The control cabinet of a mobile robot needs a lid that also lies in the clamped joint under a robot arm. People lean on it and set work down on it.

Origin: centre of the cabinet frame, on its top face.
- The frame is 770 x 457 mm with 4 mm outer corner radii.
- Side panels, 1.5 mm thick, lie flat against the frame and the lid's edges on all four sides, and end 10 mm above the frame.
- M6 threads in the frame: at x = ±90 and ±270, y = ±213.5.
- Two cross beams, 30 mm wide, run under the arm at x = -119 and 29. They hold M8 threads at y = ±74.
- The arm's mounting plate, 180 mm square, is centred at x = -45 and bolts through to those M8 threads.
- The arm's supply lead and data lead rise at x = -45, y = 0, and go on through a 50 mm hole in the mounting plate. Their plugs are small enough for a 13.5 mm bore in the arm.
- Loads: 150 Nm of tilting moment passes from mounting plate to beams; 300 N from someone leaning anywhere.
- The top must be free of projecting screws, and weigh under 12 kg.
- Volume: 300 a year.

The weight limit settles the material. A plate of this area, 10 mm thick, weighs 9.4 kg in 6061 aluminium and would weigh about 27 kg in steel. It is cut from flat stock, then milled and drilled from one side.

The outline matches the frame, corner radii included. Eight countersunk M6 holes follow the frame's threads and sink the heads just below the surface, so work slides over them.

Under the arm the plate is only squeezed between mounting plate and beams, so it needs solid metal there and no fit of its own. The four M8 screws pass through plain 10 mm holes, and the mounting plate alone decides where the arm stands. A 60 mm hole lets both leads and their plugs through with room to spare.

Between the beam and the far end about 310 x 400 mm is unsupported. A 300 N lean at its middle bends 10 mm of aluminium by less than 0.1 mm.

CAD program (CadQuery, mm):

```python
"""Top plate. z = 0 is the floor, 857 below the frame's top face."""

import cadquery as cq

ARM_X = -45
CABINET_X = 385
CABINET_Y = 228.5
CABINET_TOP = 867
TOP_T = 10
RAIL = 30
TUBE_WALL = 2
ADAPTER_BOLT = 74
CLEARANCE = {2.5: 2.9, 3: 3.4, 4: 4.5, 5: 5.5, 6: 6.6, 8: 9, 10: 11}

FRAME_TOP = CABINET_TOP - TOP_T
RAIL_Y = CABINET_Y - RAIL / 2
FRAME_SCREW_X = (-270, -90, 90, 270)

result = (
    cq.Workplane("XY", origin=(0, 0, FRAME_TOP))
    .box(2 * CABINET_X, 2 * CABINET_Y, TOP_T, centered=(True, True, False))
    .edges("|Z")
    .fillet(2 * TUBE_WALL)
    # under the arm
    .faces(">Z")
    .workplane(origin=(ARM_X, 0, CABINET_TOP))
    .hole(60)
    .faces(">Z")
    .workplane(origin=(ARM_X, 0, CABINET_TOP))
    .rarray(2 * ADAPTER_BOLT, 2 * ADAPTER_BOLT, 2, 2)
    .hole(10)
    # countersunk frame screws, heads 0.1 under the face
    .faces(">Z")
    .workplane(origin=(0, 0, CABINET_TOP))
    .pushPoints([(x, s * RAIL_Y) for x in FRAME_SCREW_X for s in (1, -1)])
    .cskHole(CLEARANCE[6], 2.24 * 6 + 2 * 0.1, 90)
)
```
